Both ends of a strong tension spring hang on 16 mm pins: one on a crank, one on a fixed hanger. At each end a steel plate grips the spring's wire. This part sits in the plate and turns on the pin.

- Plate: 6 mm thick, with a 22 mm hole.
- Pin: it carries a bought wrapped bush, 16 x 18 x 20 mm, which has to be held.
- Along the pin, from the plate's middle, the next fixed face lies 26.5 mm away on one side and 9.5 mm on the other. This holds at both ends of the spring, and the plate must stay in that place.
- On either side of the plate, the spring's wire may come as near as 16.5 mm to the pin's axis.
- Load: up to 1,430 N in the plate's plane. On the crank it makes a full turn for each operation, 10,000 in all.
- 2,400 a year, for indoor use.

The plate alone is too thin to run on a pin, and it must be kept in line with the spring. A turned boss, pressed in with 0.06 mm of interference, does both.

It reaches 26.3 mm to one side and 9.3 mm to the other, which leaves 0.2 mm to the next face at each end. No loose spacers are needed, and the same boss, turned round, serves crank and hanger.

The long side is 25 mm thick. Its shoulder rests against the plate, and the spring's wire still clears it by at least 4 mm.

The 18 mm bore runs straight through. Pressed in from the short end, the 20 mm bush has its middle only 0.7 mm from the plate's, so the pull hardly tilts it. It carries 1,430 / (16 x 20) = 4.5 MPa. Beyond the bush the bore stands 1 mm clear of the pin.

Free-cutting steel suits a part that is all lathe work; it is zinc-plated.

CAD program (CadQuery, mm):

```python
"""Spring boss. Pressed into an end plate; it turns on its pin."""

import cadquery as cq

PRESS = 0.03
FLOAT = 0.2
HANGER_X = -93
THROW_X = -76
SPRING_X = -102.5
EYE_T = 6
BOSS_D = 25
BOSS_SEAT = 22
BOSS_BUSH_D = 18
EDGE = 0.3

BOSS_SHORT, BOSS_LONG = HANGER_X - SPRING_X - FLOAT, THROW_X - SPRING_X - FLOAT

bore_r = BOSS_BUSH_D / 2
nose_r = (BOSS_SEAT - 0.5) / 2
seat_r = (BOSS_SEAT + 2 * PRESS) / 2
boss_r = BOSS_D / 2

boss = (
    cq.Workplane("XZ")
    .polyline([
        (bore_r, -BOSS_SHORT),
        (nose_r - EDGE, -BOSS_SHORT),
        (nose_r, -BOSS_SHORT + EDGE),
        (nose_r, -EYE_T / 2),
        (seat_r, -EYE_T / 2),
        (seat_r, EYE_T / 2),
        (boss_r, EYE_T / 2),
        (boss_r, BOSS_LONG - EDGE),
        (boss_r - EDGE, BOSS_LONG),
        (bore_r, BOSS_LONG),
    ])
    .close()
    .revolve(360, (0, 0, 0), (0, 1, 0))
)

result = boss
```
